When the wearer of a work prosthesis presses the release, the tool should move out by at least 3 mm so that it can be grasped. A sprung plunger behind the tool does this.

All depths are from the holder's mouth. The tool's 10 mm shank ends at 19.7 mm when latched and can be pushed to 20.2 mm. Behind it, a 5 mm bore in steel runs from 21 to 44 mm. A fixed 2.5 mm pin crosses the middle of this bore at 24 mm and may be used to limit the travel. A second 10 mm socket crosses the holder from 6 to 16 mm, and the plunger must stay out of it. The return spring, 4.6 mm outside and 3.4 mm inside, stands on the bore's floor. It gives about 8 N at 14.8 mm long and must keep at least 10 mm of length. Sawdust and damp get in. The yearly number is 200.

Forces are small here, so free sliding in a damp steel bore matters more than strength. I turn the plunger from C360 brass, which does not rust, at 4.95 mm for the 5 mm bore.

At rest its nose stands at 16.2 mm, which throws a latched tool out by 19.7 - 16.2 = 3.5 mm and leaves the second socket free by 0.2 mm. It is 13 mm long, so 8.2 mm stay guided in the bore at rest and the spring has 14.8 mm.

A milled through slot, 2.6 mm wide, straddles the fixed pin and allows 4.3 mm of travel. The deepest tool needs only 4.0 mm, so the plunger does not hit its stop when a tool is pushed home. The spring then still has more than 10 mm. The pin also keeps the plunger in when no tool is fitted. The nose has a 0.5 mm chamfer, and the back end stays nearly full width to support the spring.

The part in CadQuery (millimetres):

```python
"""Ejector. z runs from its nose into the holder; at rest the nose is EJECTOR_NOSE from the holder's mouth."""

import cadquery as cq

EDGE = 0.5  # usual chamfer
RUN = 0.05  # play of a running fit, off the shaft
EJECTOR_D = 5
STOP_PIN_D = 2.5
STOP_PIN_Z = 24
EJECTOR_NOSE, EJECTOR_L, EJECTOR_TRAVEL = 16.2, 13, 4.3

EJECTOR_SLOT_W = STOP_PIN_D + 2 * RUN
EJECTOR_SLOT = (STOP_PIN_Z - EJECTOR_NOSE - EJECTOR_TRAVEL + RUN, STOP_PIN_Z - EJECTOR_NOSE - RUN)

slot = (
    cq.Workplane("XZ")
    .center(0, sum(EJECTOR_SLOT) / 2)
    .slot2D(EJECTOR_SLOT[1] - EJECTOR_SLOT[0] + EJECTOR_SLOT_W, EJECTOR_SLOT_W, 90)
    .extrude(EJECTOR_D, both=True)
)

ejector = (
    cq.Workplane("XY")
    .circle((EJECTOR_D - RUN) / 2)
    .extrude(EJECTOR_L)
    .faces("<Z")
    .chamfer(EDGE)
    .faces(">Z")
    .chamfer(0.2)
    .cut(slot)
)

result = ejector
```
